Lower half of a robotic mower's sealed front housing, carrying blade unit, castors and bumper. Datum: ground under the drive axle; x left, y rearward, z up; mm.
- Roll joint: flange at y −74.5, z 123; 44 port; four studs on 27 radius, 7 thick, the top one 7.6
- Blade unit at (0, −181): tapered cup, at most 70 across, sliding 45 through the floor
- Its two 10 mm posts, 54 before and behind, stand at z 113; 8 mm height screw at (−58, −153)
- Plate tying the posts: underside z 203, supports at (−46.5, −127) and (−46.5, −235)
- Castor bushes: 20.2 across, at (±162, −345), z 107 to 150; magnets above reach z 163
- Bumper guide: 84 × 30 face at y −378, z 127; rods x ±22, screws x ±34
- Cover seam: z 167.5 at y 0, falling 3° forward
- Rubber boot, which seals the cup to the tub: its upper cuff grips a collar 75.8 across, z 104 to 110
- Sensor board: underside z 117, middle (0, −342), screws ±45 and ±23 from it; a lift board over each castor: underside z 166.5, screws 19 to either side
- Deck and skirts hang under the flange on the cover's 14 screws; the skirts have two more at (±9, −386.5), z 99
- Loads: 10 N·m roll, 100 N push, blade strikes
- IP45; 3,000 yearly

Every hole below the seam is a possible leak, so I make the tub in one piece: glass-filled polypropylene, injection moulded, with 3 mm walls, 1° of draft and 1.5 mm radii inside. Side cores form the joint's port and the bumper's face.

Each castor bush sits in a blind tower. Its roof closes just above the magnet, which can be sensed through the plastic, so no path leads from the wheel into the housing.

Round the blade opening hangs a collar of 70.2 mm bore. The tapered cup clears it by half a millimetre or more in use, and leans on it when the blade strikes something, which spares the posts. Two hollow pillars rise from the tub to z 203 and stay the posts' upper ends.

At the joint, 10 N·m over four studs at 27 mm is 93 N each. On a wall 3.8 mm thick that is 3.5 MPa of bearing pressure. A flange at the seam carries the cover's gasket and screws.

CAD program (build123d, mm):

```python
"""Front tub."""

from collections import namedtuple
from functools import cache
from math import cos, radians, sin, tan
from build123d import *

Via = namedtuple("Via", "x y")  # a point of an outline through which that side bows as an arc
SIDES = (1, -1)  # left, right
CUT = Mode.SUBTRACT
WALL, SKIN = 3, 2.5  # load-bearing tubs; covers
DRAFT = 1
STEEP = 0.7
WALL_ROOT, ROOT, SMALL_ROOT = 1.5, 1.2, 0.8  # radii in inside corners: of the tubs; of covers, ribs and bosses; where room is short
BOSS_D, PILOT_D, CLEAR_D = 7.6, 3.4, 4.6  # for 4.2 thread-forming screws
SMALL_BOSS_D = 6
SMALL_PILOT_D = 2.3
GASKET_GAP = 1.4
RING_LEAD, SHORT_LEAD, RING_LEAD_ANGLE = 2, 0.8, 15  # the cone that leads an O-ring into a bore, or into a hole in a wall (ISO 3601-2)
MAGNET_T = 3
PORT_D = 44
PORT_SCREW_R = 27
STUD_DS = (7, 7.6, 7, 7)  # the top stud is the thickest, and so clocks the backing ring
JOINT_Z = 123
NECK_R = 34.5
TUB_FLOOR = 86
HALL_HOLE = 19
SLOPE, SEAM_Z = 3, 167.5  # the front tub's rim falls toward the nose
SEAM = Plane((0, 0, SEAM_Z), x_dir=(1, 0, 0), z_dir=(0, -sin(radians(SLOPE)), cos(radians(SLOPE))))
FRONT_PLAN = [Via(0, -399), (211, -369, 32), (211, -309, 26), (81, -309, 65), (81, -72, 10)]
TUB_BACK, POCKET_FRONT, POCKET_FLOOR, CHANNEL_FLOOR, GUIDE_FLOOR = -74.5, -378, 78, 118, 110
DECK_SCREWS, SKIRT_SCREWS = [(72.5, -84), (72.5, -187), (80, -311), (137, -317.5)], [(62, -387.5), (120, -380.5), (199, -337)]
DECK_PEGS = [(72.5, -105), (-72.5, -270)]
SKIRT_PEGS = [(91, -384.5), (199, -324)]
PEG_D = 3.4
SKIRT_LUG, SKIRT_LUG_Z = (9, -386.5), (96, 99, 110.5)  # its screw; the lug's underside and top, and the top of the tub's boss
SENSOR_BOARD_AT = (0, -342, 117)
SENSOR_HOLE = (45, 23)
LIFT_BOARD_Z = 166.5
BLADE_Y, BLADE_Z, CUT_HEIGHTS = -181, 50, (20, 65)
CARRIER_TOP = 176
CARRIER_LUG = 24
GUIDE_TOP = 188
POST_D = 10
POST_Y = 54
BOOT_COLLAR = (38, 104)
COLLAR_BORE = 70.2
SPINDLE_AT = (-58, 28)
SPINDLE_D = 8
BRIDGE_Z = GUIDE_TOP + CUT_HEIGHTS[1] - BLADE_Z
STAY_X = -46.5
STAY_D = 20
CASTOR_X = 162
CASTOR_Y = -345
CASTOR_FLOOR = 107
STEM_TOP = 160
TOWER_BORE = 20.6
BUSH_SCREW_Y = 17
LINK = (84, 30)
LINK_Z = 127
ROD_X = 22
GUIDE_ROOF = 143.4
GUIDE_SCREW_X = 34


def outline(*points):
    """A closed face through corners (x, y) or (x, y, radius)."""
    if sum(a[0] * b[1] - a[1] * b[0] for a, b in zip(points, points[1:] + points[:1])) < 0:
        points = points[::-1]
    corners = [(k, p) for k, p in enumerate(points) if not isinstance(p, Via)]
    with BuildSketch() as sketch:
        with BuildLine():
            for (k, start), (_, end) in zip(corners, corners[1:] + corners[:1]):
                between = points[(k + 1) % len(points)]
                if isinstance(between, Via):
                    ThreePointArc(start[:2], tuple(between), end[:2])
                else:
                    Line(start[:2], end[:2])
        make_face()
        for _, corner in corners:
            if len(corner) == 3 and corner[2] > 0:
                fillet(sketch.vertices().sort_by_distance((*corner[:2], 0))[0], corner[2])
    return sketch.face()


def symmetric(half):
    """The outline whose left half is given."""
    other = [Via(-p.x, p.y) if isinstance(p, Via) else (-p[0], *p[1:]) for p in reversed(half) if p[0]]
    return outline(*half, *other)


def panel(x0, x1, y0, y1, radius=0):
    return outline((x0, y0, radius), (x1, y0, radius), (x1, y1, radius), (x0, y1, radius))


def oblong(width, length, radius=0, at=(0, 0)):
    return panel(at[0] - width / 2, at[0] + width / 2, at[1] - length / 2, at[1] + length / 2, radius)


def disc(d, at=(0, 0)):
    with BuildSketch() as sketch:
        with Locations(at):
            Circle(d / 2)
    return sketch.face()


def grown(plan, by):
    """The plan, larger all round by so much."""
    if not by:
        return plan
    face = Face(plan.outer_wire().offset_2d(by, kind=Kind.INTERSECTION))
    return face if face.normal_at().Z > 0 else -face


def prism(plan, z0, z1, draft=0, edge=0):
    """The plan extruded from z0 to z1, narrowing by the draft, with its far edge rounded."""
    with BuildPart() as body:
        extrude(plan, abs(z1 - z0), dir=(0, 0, 1), taper=draft)
        if edge > 0:
            fillet(body.faces().sort_by(Axis.Z)[-1].edges(), edge)
    return Pos(0, 0, z0) * (body.solid() if z1 > z0 else body.solid().mirror(Plane.XY))


def turned(*profile):
    """A profile of (radius, z) revolved about z."""
    with BuildPart() as body:
        revolve(Plane.XZ * outline(*profile), Axis.Z)
    return body.solid()


def tube(bore, d, z0, z1):
    return turned((bore / 2, z0), (d / 2, z0), (d / 2, z1), (bore / 2, z1))


def pegs(places, d, tip, root, draft=0):
    """Round bosses or holes along z: d across at the tip, wider at the root by the draft."""
    peg = turned((0, tip), (d / 2, tip), (d / 2 + abs(root - tip) * tan(radians(draft)), root), (0, root))
    return [Pos(x, y) * peg for x, y in places]


def footed(places, d, tip, floor, draft, radius=ROOT):
    """Bosses that stand on a level floor, with a radius at their root."""
    way, r = (1 if tip > floor else -1), d / 2 + lean(abs(tip - floor), draft)
    boss = turned((0, tip), (d / 2, tip), (r, floor, radius), (r + radius + 0.2, floor), (r + radius + 0.2, floor - way), (0, floor - way))
    return [Pos(x, y) * boss for x, y in places]


def ring_lead(places, bore, mouth, way, length=RING_LEAD):
    """The lead-in for an O-ring at a bore's mouth, with its edge rounded; way is the sense along z in which the ring goes in."""
    r, end = bore / 2 + lean(length, RING_LEAD_ANGLE), mouth + way * (length + 0.5)
    cone = turned((0, mouth - way), (r + 0.5, mouth - way), (r + 0.5, mouth), (r, mouth, 0.3), (r - lean(length + 0.5, RING_LEAD_ANGLE), end), (0, end))
    return [Pos(x, y) * cone for x, y in places]


def sharp_edges(body, inside=True):
    """The edges at which two faces meet at an angle: the inside corners, or else the outside ones."""
    sides, found = {}, ShapeList()
    for face in body.faces():
        for edge in face.edges():
            sides.setdefault(edge, []).append((edge, face))
    for (edge, first), (_, second) in (pair for pair in sides.values() if len(pair) == 2):
        turn = first.normal_at(edge @ 0.5).cross(second.normal_at(edge @ 0.5)).dot(edge % 0.5)
        if abs(turn) > 0.3 and (turn < 0) == inside:
            found.append(edge)
    return found.sort_by(lambda edge: tuple(round(v, 2) for v in edge @ 0.5))


def pilots(places, d, bottom, mouth):
    """Cored holes for screws: d across half way down."""
    return pegs(places, d - lean(abs(mouth - bottom), STEEP), bottom, mouth, STEEP)


def both(*places):
    """Each place on the left and on the right."""
    return [(side * x, *rest) for x, *rest in places for side in SIDES]


def corners(x, y, at=(0, 0)):
    return [(at[0] + sx * x, at[1] + sy * y) for sy in SIDES for sx in SIDES]


def circle(radius, count, start=0):
    return [polar(radius, start + k * 360 / count) for k in range(count)]


def polar(radius, angle):
    return radius * cos(radians(angle)), radius * sin(radians(angle))


def lean(height, draft=DRAFT):
    return height * tan(radians(draft))


def seam_z(y, above=0):
    return SEAM_Z + above + lean(y, SLOPE)


def seam(above=0):
    return Plane(Pos(0, 0, above) * SEAM.location)


NECK_FRAME = Pos(0, TUB_BACK, JOINT_Z) * Rot(-90, 0, 0) * Rot(0, 0, 180)  # z runs backward from the front tub's back
GUIDE_FRAME = Pos(0, POCKET_FRONT, LINK_Z) * Rot(90, 0, 0)  # z runs forward from the front tub's face
CASTORS = both((CASTOR_X, CASTOR_Y))
SPINDLE_XY = (SPINDLE_AT[0], BLADE_Y + SPINDLE_AT[1])
POSTS = [(0, side * POST_Y) for side in SIDES]
STAYS = [(STAY_X, side * POST_Y) for side in SIDES]
BUSH_EARS = [(0, side * BUSH_SCREW_Y) for side in SIDES]
PORT_SCREWS = circle(PORT_SCREW_R, 4)


def port_pad():
    return tube(0, 2 * NECK_R, -2, 0)


def stud_holes(play, z0, z1):
    return [Pos(*place) * tube(0, d + play, z0, z1) for place, d in zip(PORT_SCREWS, STUD_DS)]


def port_holes():
    """The opening of a flanged port and the holes for its backing ring's studs; z = 0 is its outer face, and y points up."""
    return pegs([(0, 0)], PORT_D, -6, 1) + stud_holes(0.2, -6, 1)


COVER_SCREWS = both(*DECK_SCREWS, *SKIRT_SCREWS)


def front_wells():
    """Plan and floor of each well that hangs from the front tub's flange."""
    pocket = symmetric([(70, POCKET_FRONT, 20), (70, -318, 30), (63, -302, 30), Via(0, -249)])
    arms = symmetric([(60, -373), (CASTOR_X, -360), (CASTOR_X, -329), (60, -329)])
    return [(pocket, POCKET_FLOOR), (panel(-58, 58, -300, -90), CHANNEL_FLOOR), (panel(-61, 61, -114, TUB_BACK, 9), TUB_FLOOR),
            (disc(128, (0, BLADE_Y)), GUIDE_FLOOR), (disc(36, SPINDLE_XY), GUIDE_FLOOR),
            (arms, CHANNEL_FLOOR + 2), *[(disc(50, place), CASTOR_FLOOR) for place in CASTORS]]


@cache
def front_tub_body(inset):
    with BuildPart() as body:
        for plan, floor in front_wells():
            edge = WALL_ROOT if inset == WALL else (4 - inset) * (floor in (POCKET_FLOOR, TUB_FLOOR, CASTOR_FLOOR))
            add(prism(grown(plan, -inset), 170, floor + inset, DRAFT, edge))
    return body.solid()


def guide_holes():
    return [*pegs(both((ROD_X, 0)), 14.4, -6, 1), *pegs(both((GUIDE_SCREW_X, 0)), CLEAR_D, -6, 1)]


LIFT_SCREWS = both((CASTOR_X + HALL_HOLE, CASTOR_Y), (CASTOR_X - HALL_HOLE, CASTOR_Y))


def castor_tower(wall):
    """The blind tower for a castor's bush, or with no wall the room in it: no way leads from the stem into the tub."""
    roof = STEM_TOP + MAGNET_T + 0.7
    return prism(disc(TOWER_BORE + 2 * wall), CASTOR_FLOOR + (1 if wall else 0), roof + wall, STEEP, 0.5 + wall)


def stays(wall):
    """The two hollow pillars under the guide bridge, less so much wall."""
    top = BRIDGE_Z - wall
    return [prism(disc(STAY_D - 2 * wall + 2 * lean(top - 100), (x, BLADE_Y + y)), 100, top, DRAFT, SMALL_ROOT if wall else 0) for x, y in STAYS]


def locating_pegs(places, tip, root):
    """tip and root are heights above the seam."""
    return [peg for x, y in places for peg in pegs([(x, y)], PEG_D, seam_z(y, tip), seam_z(y, root), 4)]


floor = GUIDE_FLOOR + WALL
on_axis = Pos(0, BLADE_Y)
_, lug, boss_top = SKIRT_LUG_Z
with BuildPart() as flange:
    add(prism(symmetric(FRONT_PLAN), 130, 180))
    split(bisect_by=seam(-WALL), keep=Keep.TOP)
with BuildPart() as pillars:
    add(front_tub_body(WALL / 2))
    add(prism(oblong(120, 140, at=(0, BLADE_Y)), 150, BRIDGE_Z + 1))
    add(Compound(stays(0)), mode=Mode.INTERSECT)
with BuildPart() as tub:
    add(front_tub_body(0))
    add(flange.part)
    fillet(sharp_edges(tub.part), ROOT)
    add(NECK_FRAME * port_pad())
    add(GUIDE_FRAME * prism(symmetric([(LINK[0] / 2, -LINK[1] / 2 - 2, 6), (LINK[0] / 2 + 0.6, 20)]), -2, 0))
    split(bisect_by=seam(), keep=Keep.BOTTOM)
    add(front_tub_body(WALL), mode=CUT)
    # Cutting unit: collar for the boot, sockets for the guide posts, the height screw's bearing and the bridge's stays
    add(footed([(0, BLADE_Y)], 2 * BOOT_COLLAR[0] - 0.2, BOOT_COLLAR[1], GUIDE_FLOOR, STEEP, SMALL_ROOT))
    add([on_axis * boss for boss in pegs(POSTS, POST_D + 5.6, CARRIER_TOP - CARRIER_LUG + CUT_HEIGHTS[0] - BLADE_Z, floor - 1, DRAFT)])
    add(on_axis * prism(disc(COLLAR_BORE), BOOT_COLLAR[1] - 1, floor + 1, DRAFT), mode=CUT)
    add([on_axis * hole for hole in pegs(POSTS, POST_D + 0.1, floor, 130) + pegs(POSTS, 5.5, 100, floor) + pegs([SPINDLE_AT], SPINDLE_D + 0.2, 100, 120)], mode=CUT)
    add(ring_lead([SPINDLE_XY], SPINDLE_D + 0.2, floor, -1, SHORT_LEAD), mode=CUT)
    add(pillars.part)
    add(stays(WALL - 0.2), mode=CUT)
    add([on_axis * boss for boss in pegs(STAYS, BOSS_D, BRIDGE_Z - 14, BRIDGE_Z - 1, DRAFT)])
    add([on_axis * hole for hole in pilots(STAYS, PILOT_D, BRIDGE_Z - 11.5, BRIDGE_Z + 1)], mode=CUT)
    # Castor heads: a tower for each bush, tied to the wall by ribs, and bosses for its two screws
    for place in CASTORS:
        ribs = [Rot(0, 0, angle) * prism(panel(11, 22.5, -1.4, 1.4), CASTOR_FLOOR + 1, 142, STEEP) for angle in (90, 270)]
        add([Pos(*place) * part for part in (castor_tower(SKIN), *ribs, *pegs(BUSH_EARS, SMALL_BOSS_D, CASTOR_FLOOR + 11, CASTOR_FLOOR + 1, DRAFT))])
        add([Pos(*place) * hole for hole in (castor_tower(0), *pilots(BUSH_EARS, SMALL_PILOT_D, CASTOR_FLOOR + 8.5, CASTOR_FLOOR - 1))], mode=CUT)
    # Posts for the lift sensors and the sensor board
    for places, top, root in ((LIFT_SCREWS, LIFT_BOARD_Z, CASTOR_FLOOR + WALL), (corners(*SENSOR_HOLE, SENSOR_BOARD_AT), SENSOR_BOARD_AT[2], POCKET_FLOOR + WALL)):
        add(footed(places, SMALL_BOSS_D, top, root, STEEP, SMALL_ROOT))
        add(pegs(places, 3.4, top - 18, root - WALL - 1, STEEP) + pilots(places, SMALL_PILOT_D, top - 16, top + 1), mode=CUT)
    # Bosses for the skirts' two middle screws, and the level face over them that a side core forms
    add(prism(panel(-16, 16, FRONT_PLAN[0].y + 1, POCKET_FRONT + 1), GUIDE_ROOF + 2, GUIDE_ROOF))
    add(pegs(both(SKIRT_LUG), BOSS_D, lug, boss_top, DRAFT) + [prism(panel(x - 1.4, x + 1.4, y, POCKET_FRONT + 2), boss_top, lug, DRAFT) for x, y in both(SKIRT_LUG)])
    add(locating_pegs(DECK_PEGS, GASKET_GAP + WALL + 1, -1) + locating_pegs(DECK_PEGS + both(*SKIRT_PEGS), -2 * WALL - 1, 1 - WALL))
    add(pegs(COVER_SCREWS, CLEAR_D, 140, 170) + pilots(both(SKIRT_LUG), PILOT_D, boss_top, lug), mode=CUT)
    add([NECK_FRAME * hole for hole in port_holes()] + [GUIDE_FRAME * hole for hole in guide_holes()], mode=CUT)

result = tub.part
```
